This part closes the underside of a delivery robot's powered lid, over the food, and presses on the seal when the lid shuts.

x from the centre line, y rearward from midway between the axles.
- Lid shell inside: 370 mm wide, y = -197 to 234, with large round corners.
- Seal: 6 mm wide, its middle 6.5 mm inside the shell's outer edge; the shell is 3 mm thick. Squeezed by 2 mm, it pushes back with about 31 N in all. Two buffers, 7 mm across, stop the lid from below at (±63, 219).
- Above, M4 threads at x = ±63: y = -100, 20, 138 and 197.
- Also above, on each side: insulating foam, 20 mm thick, fills the space up to the shell from x = ±68 to ±132, y = -145 to 175.
- Hinge arms, 10 mm wide, pass at x = ±63, y = -157 to -138, each with a 2 mm tie plate flat on its inner face; a cable bundle passes beside the left one. A striker, 22 x 3 mm, passes at (0, 221).
- A camera with an M16 barrel, flat on one side, looks down at (0, 20).
- The lid's motor lifts it, so keep it light.
- Steam, spills, wiping. 200 a year.

Light weight and a wipeable face decide this one. Eight screws hold the middle, but the seal pushes at the edge, with 22 N per metre. On the long sides that is 118 mm outside the screws: held by them alone, 1 mm of 5052 sheet would lift there by 1 mm or more, and the seal would lose half its squeeze. The foam above backs the sheet to within 50 mm of the seal. If it is firm closed-cell foam, of about 0.3 MPa, the edge lifts only about 0.5 mm and the seal stays pressed, so 1 mm is enough. It weighs about 0.4 kg; 2 mm would double that on the lid's motor. It is laser-cut flat and black anodised, which stands steam and wiping.

The outline follows the shell with a 1 mm gap, 368 mm wide. That puts the edge about 0.5 mm short of the seal's outer side, so nearly the whole seal is pressed.

The openings are small: 15 x 26 mm for each hinge arm, 17 x 20 mm for the cables and 26 x 5 mm for the striker. The arm's opening and the cables' opening run into each other on the left. The camera's hole has a flat like its barrel, so the picture can't turn. The screw holes are 4.5 mm, which takes up scatter between the threads above.

CAD program (FreeCAD, mm):

```python
"""Inner lid."""

import FreeCAD as App
import Part
from FreeCAD import Vector

SIDES = (1, -1)  # left, right
CAMERA_FLAT = 7.4  # from the axis
LID_ROW = (188, -200, 237, 108, 83)
LID_WALL = 3
LID_PLATE_T = 1
NECK_X = 63
NECK_T = 10
NECK_SCREW_Y = -146
RAIL_SCREWS = (-100, 20, 138)
LOCK_Y = 221
BEAM_SCREWS = [(side * NECK_X, 197) for side in SIDES]
CARGO_CAMERA_Y = 20


def upright_edges(shape):
    return [e for e in shape.Edges if e.BoundBox.ZLength > LID_PLATE_T / 2]


def discs(spots, diameter):
    return [Part.makeCylinder(diameter / 2, LID_PLATE_T, Vector(x, y, 0)) for x, y in spots]


def pads(spots, width, height, radius):
    shapes = []
    for x, y in spots:
        pad = Part.makeBox(width, height, LID_PLATE_T, Vector(x - width / 2, y - height / 2, 0))
        shapes.append(pad.makeFillet(radius, upright_edges(pad)))
    return shapes


def camera_hole(spot):
    """For an M16 barrel with one flat."""
    barrel = discs([spot], 16.5)[0]
    flat = Part.makeBox(16, 2, LID_PLATE_T, Vector(spot[0] - 8, spot[1] + CAMERA_FLAT + 0.15, 0))
    return barrel.cut(flat)


def plan(row, inset=0):
    """The plate within the outline of a row, set in all round."""
    half, nose, tail, nose_r, tail_r = row
    half, nose, tail = half - inset, nose + inset, tail - inset
    plate = Part.makeBox(2 * half, tail - nose, LID_PLATE_T, Vector(-half, nose, 0))
    for y, radius in ((nose, nose_r - inset), (tail, tail_r - inset)):
        corners = [e for e in upright_edges(plate) if abs(e.CenterOfMass.y - y) < 0.01]
        plate = plate.makeFillet(radius, corners)
    return plate


LINING_SCREWS = [(side * NECK_X, y) for side in SIDES for y in RAIL_SCREWS]
HARNESS_WINDOW, HARNESS_AT = (17, 20), (NECK_X - 12, NECK_SCREW_Y - 3)

openings = pads([(side * (NECK_X - 0.5), NECK_SCREW_Y) for side in SIDES], NECK_T + 5, 26, 2)
openings += pads([HARNESS_AT], *HARNESS_WINDOW, 2)
openings += pads([(0, LOCK_Y)], 26, 5, 1)
openings += discs(LINING_SCREWS + BEAM_SCREWS, 4.5)
openings.append(camera_hole((0, CARGO_CAMERA_Y)))

part = plan(LID_ROW, LID_WALL + 1)
for opening in openings:
    part = part.cut(opening)

result = part.removeSplitter()
Part.show(result)
```
